In the top of a robotic mower, a tray hides two deck screws that a mechanic must reach, and this lid closes the tray without visible fixings. Heights are from the tray's floor, lengths from the edge of the neighbouring panel. The tray is 83.4 mm wide at its floor and ends at 81.7 mm, with 9 mm corners. The neighbour's top lies 20.6 mm above the floor, and this one must be flush with it. The floor is 3 mm thick. Two slots through it, 16 mm long, 3.8 mm wide and centred at 30 mm, have outer edges 41.6 mm each side of the centreline. The screws stand at 58 mm, ±24 mm across. It sees sun, rain and an occasional hand. 60,000 are made a year.

A mechanic should open it with a flat tool and refit it undamaged, so it snaps in place. ASA stands the sun and is springy enough for moulded hooks.

The lid is a shallow box, 82.4 x 81 mm, with a 2.2 mm top and 1.8 mm sides. It clears the tray's walls by 0.3 to 0.5 mm at its foot, which stands on four pads 0.3 mm high, one near each corner. Without them the lid sinks onto the floor, lies 0.3 mm below its neighbour and has 0.4 mm of play; with them it lies flush and has 0.1 mm.

Two hooks, 14 mm wide, hang through the slots and catch under the floor by 0.7 mm. Their free length is about 21.5 mm at 1.8 mm thickness, so the strain in snapping is 1.5 x 1.8 x 0.7 / 21.5² = 0.4%, low enough for repeated use. The side walls are cut away round the hooks so that these can bend. The catching faces slope at 45° to the floor, to let go when pried. At 30° they can lock: they slide only if friction is below tan 30° = 0.58, and ASA on ASA has about 0.6 or more. At 45° the limit is 1. Bending a hook aside takes 2200 x 14 x 1.8³ x 0.7 / (4 x 21.5³) = 3.2 N, and at a friction of 0.6 a pull of 3.2 x (1 + 0.6) / (1 - 0.6) = 13 N then frees it.

A flat tool finds no edge to lift in the gaps round the top, which are under 1 mm, with walls behind them that run down to the foot. So the middle of the front edge has a notch 12 mm wide and 4 mm deep, cut through the top and the wall down to the foot, where a blade can reach under the top and lever on the neighbour. The mould's parting steps down to the barbs and needs no slides.

The model, in build123d:

```python
"""Centre panel. It is pried off to reach the deck's rear screws.

z counts from the ground, with the tray's floor at 231; y counts from the mower's middle, with the neighbouring panel's edge at 42.
"""

import math
from build123d import *

WALL = 3  # thickness of the tray's floor
TRAY_X = 42
TRAY_FLOOR = 231
PANEL_X, PANEL_WALL = 41.2, 2.2
PANEL_TOP = 251.6
CENTRE_FRONT, CENTRE_REAR, HOOK_Y, HOOK_W, BARB, BARB_SLOPE = 42.4, 123.4, 72, 14, 0.7, 45
PADS = [(x, y) for x in (-40.3, 40.3) for y in (51, 109)]  # under the side walls; they hold the foot off the floor
NOTCH_W, NOTCH_END = 12, 46.6  # the notch for a flat tool


def tan(degrees):
    return math.tan(math.radians(degrees))


def oblong(x0, x1, y0, y1, r=0):
    return [(x0, y0, r), (x1, y0, r), (x1, y1, r), (x0, y1, r)]


def outline_edges(corners, grow=0, z=0):
    """Lines and arcs through corners (x, y, radius), counter-clockwise, grown outward."""
    spots, turns = [Vector(c[0], c[1], z) for c in corners], []
    for k, corner in enumerate(corners):
        a, b = (spots[k] - spots[k - 1]).normalized(), (spots[(k + 1) % len(spots)] - spots[k]).normalized()
        angle = math.atan2(a.cross(b).Z, a.dot(b))
        out = Vector(a.Y + b.Y, -a.X - b.X).normalized()
        tip = spots[k] + out * (grow / math.cos(angle / 2))
        r = max(corner[2] + math.copysign(1, angle) * grow, 0.3) if len(corner) > 2 and corner[2] else 0
        leg = r * abs(math.tan(angle / 2))
        turns.append((tip - a * leg, tip - out * math.copysign(r / math.cos(angle / 2) - r, angle), tip + b * leg))
    edges = []
    for k, (start, middle, end) in enumerate(turns):
        edges.append(Edge.make_line(turns[k - 1][2], start))
        if (end - start).length > 1e-6:
            edges.append(Edge.make_three_point_arc(start, middle, end))
    return edges


def outline(corners, grow=0, z=0):
    return Wire(outline_edges(corners, grow, z))


def stepped(corners, *levels):
    """A solid through one outline at several levels (grow, z); its sides are true planes and cones."""
    rims = [outline_edges(corners, *level) for level in levels]
    faces = [Face(Wire(rims[0])), Face(Wire(rims[-1]))]
    for a, b in (pair for low, high in zip(rims, rims[1:]) for pair in zip(low, high)):
        if a.geom_type == GeomType.LINE:
            faces.append(Face(Wire.make_polygon([a @ 0, a @ 1, b @ 1, b @ 0])))
        elif abs(a.arc_center.X - b.arc_center.X) + abs(a.arc_center.Y - b.arc_center.Y) < 1e-6:
            faces.append(Face.revolve(Edge.make_line(a @ 0, b @ 0), math.degrees(a.length / a.radius), Axis(a.arc_center, (a % 0).cross(a % 0.5))))
        else:
            faces.append(Face.make_surface_from_curves(a, b))
    return Solid(Shell(faces)).fix()


def prism(corners, z0, z1, draft=0, grow=0):
    """The outline at z0, extruded to z1; it narrows by the draft on the way."""
    if not draft:
        return Solid.extrude(Face(outline(corners, grow, z0)), (0, 0, z1 - z0))
    return stepped(corners, (grow, z0), (grow - abs(z1 - z0) * tan(draft), z1))


def along_y(corners, y0, y1, draft=0, grow=0):
    """An outline in x and z, extruded along y."""
    return prism(corners, -y0, -y1, draft, grow).moved(Plane.XZ.location)


def hooks(edge, catch, root, wide):
    """Two arms that hang from root and catch under the edges at x = +-edge. Their barbs are ramped by BARB_SLOPE, so that they let go when pried."""
    face, tip = edge - 0.35, catch - BARB * tan(BARB_SLOPE)
    section = [(face - 1.6, catch - 3.6), (face - 0.4, catch - 3.6), (edge + BARB, tip - 0.4), (edge + BARB, tip), (face, catch + (edge - face) * tan(BARB_SLOPE)), (face - 0.22, root), (face - 2.1, root)]
    arm = along_y(section, -wide, wide) & prism(oblong(0, edge + 9, -wide / 2, wide / 2), root + 1, catch - 8, 0.6)
    return [arm, arm.mirror(Plane.YZ)]


def panel_block(front, rear, radii, top, depth=0, foot=TRAY_FLOOR + 0.3):
    corners = [(-PANEL_X, front, radii[0]), (PANEL_X, front, radii[0]), (PANEL_X, rear, radii[1]), (-PANEL_X, rear, radii[1])]
    return prism(corners, foot - depth, top, 0.6 if depth else 0.5, -depth)


CATCH_Z = TRAY_FLOOR - WALL - 0.1

with BuildPart() as panel:
    add(panel_block(CENTRE_FRONT, CENTRE_REAR, (2.5, 9), PANEL_TOP))
    add(panel_block(CENTRE_FRONT, CENTRE_REAR, (2.5, 9), PANEL_TOP - PANEL_WALL, 1.8), mode=Mode.SUBTRACT)
    add(prism(oblong(-50, 50, HOOK_Y - HOOK_W / 2 - 2, HOOK_Y + HOOK_W / 2 + 2), 225, PANEL_TOP - PANEL_WALL, 1), mode=Mode.SUBTRACT)
    add([arm.moved(Pos(0, HOOK_Y)) for arm in hooks(TRAY_X - 0.4, CATCH_Z, PANEL_TOP - 1, HOOK_W)])
    add([prism(oblong(x - 0.7, x + 0.7, y - 3, y + 3), TRAY_FLOOR, TRAY_FLOOR + 1) for x, y in PADS])
    add(prism(oblong(-NOTCH_W / 2, NOTCH_W / 2, CENTRE_FRONT - 2, NOTCH_END, 1), PANEL_TOP + 1, TRAY_FLOOR - 1, -1), mode=Mode.SUBTRACT)

result = panel.part
```
